Please design the carrier for a dehumidifier's lint mesh. The user takes it out every few weeks, rinses it and puts it back, without tools.

It lies against a flat intake wall; measure from the point on it midway between the ledges. Ledges above and below leave 144.4 mm of height. At each side two hooks, 31 mm below and 32 mm above centre, stand 102.3 mm out. Their lips reach in to 101.3 mm and leave 2.4 mm above the wall. The mesh is woven PP, 0.3 mm thick, and lies between carrier and wall. A removable cover sits at least 15 mm off the wall, but two springs on it come to 3 mm from the wall, from 70 mm above centre upward.

Air passes at 150 m³/h through wall slots with 15,100 mm² free, and the carrier must not choke them. The slots form nine rows 11 mm high at 15.7 mm pitch, the middle row 1 mm above centre. Each row has one slot reaching 32 mm to both sides of centre, and one more on each side from 37.5 to 84.8 mm out. Volume is 100,000 a year.

The hooks leave 2.4 mm, the mesh takes 0.3, so the frame is 2 mm thick. I mould it in PP, which bends without cracking, stands rinsing and welds to a mesh of the same plastic.

It measures 204 × 144 mm, so each edge lies 0.7 mm under the hooks' lips. To free both edges at once, the frame must shorten by 1.4 mm, which takes a bow of about 10 mm and strains a 2 mm plate by only 0.2 %. Two upright tabs on the inner bars, 9 mm tall and 24 mm long, give the fingers a hold, and pulling them bows the frame in just that way. They end 11.3 mm off the wall, clear of the cover.

Bars 4 mm wide divide it into nine windows of 62.7 × 42.7 mm and support the mesh. Together they leave 24,000 mm², but the frame lies right over the slots, so what counts is what its bars cover: 0.4 mm of the height of one row, 0.9 mm of another, and 0.7 mm at each end of the middle slots. That is under 350 mm², or about 2 % of the slots' area, and doesn't choke them. It is a straight draw with an edge gate.

CAD program (CadQuery, mm):

```python
"""Filter frame, centred midway between the ledges, y up.

z = 0 is its mesh side, 0.3 mm off the wall. FILTER_Z holds heights in the machine; only their difference counts here.
"""

import cadquery as cq

THIN = 2
DRAFT = 1
FILTER_Y = 102
FILTER_Z = (294, 438)
FILTER_BAR = 4

width, height = 2 * FILTER_Y, FILTER_Z[1] - FILTER_Z[0]
pitch = (width - FILTER_BAR) / 3, (height - FILTER_BAR) / 3

windows = (
    cq.Workplane("XY")
    .rarray(*pitch, 3, 3)
    .rect(pitch[0] - FILTER_BAR, pitch[1] - FILTER_BAR)
    .extrude(THIN)
    .edges("|Z")
    .fillet(2)
)

ribs = (
    cq.Workplane("XY", origin=(0, 0, THIN))
    .rarray(pitch[0], 1, 2, 1)
    .rect(1.8, 2 * 12)
    .extrude(11 - THIN, taper=DRAFT)
)

result = (
    cq.Workplane("XY")
    .rect(width, height)
    .extrude(THIN)
    .edges("|Z")
    .fillet(3)
    .cut(windows)
    .union(ribs)
)
```
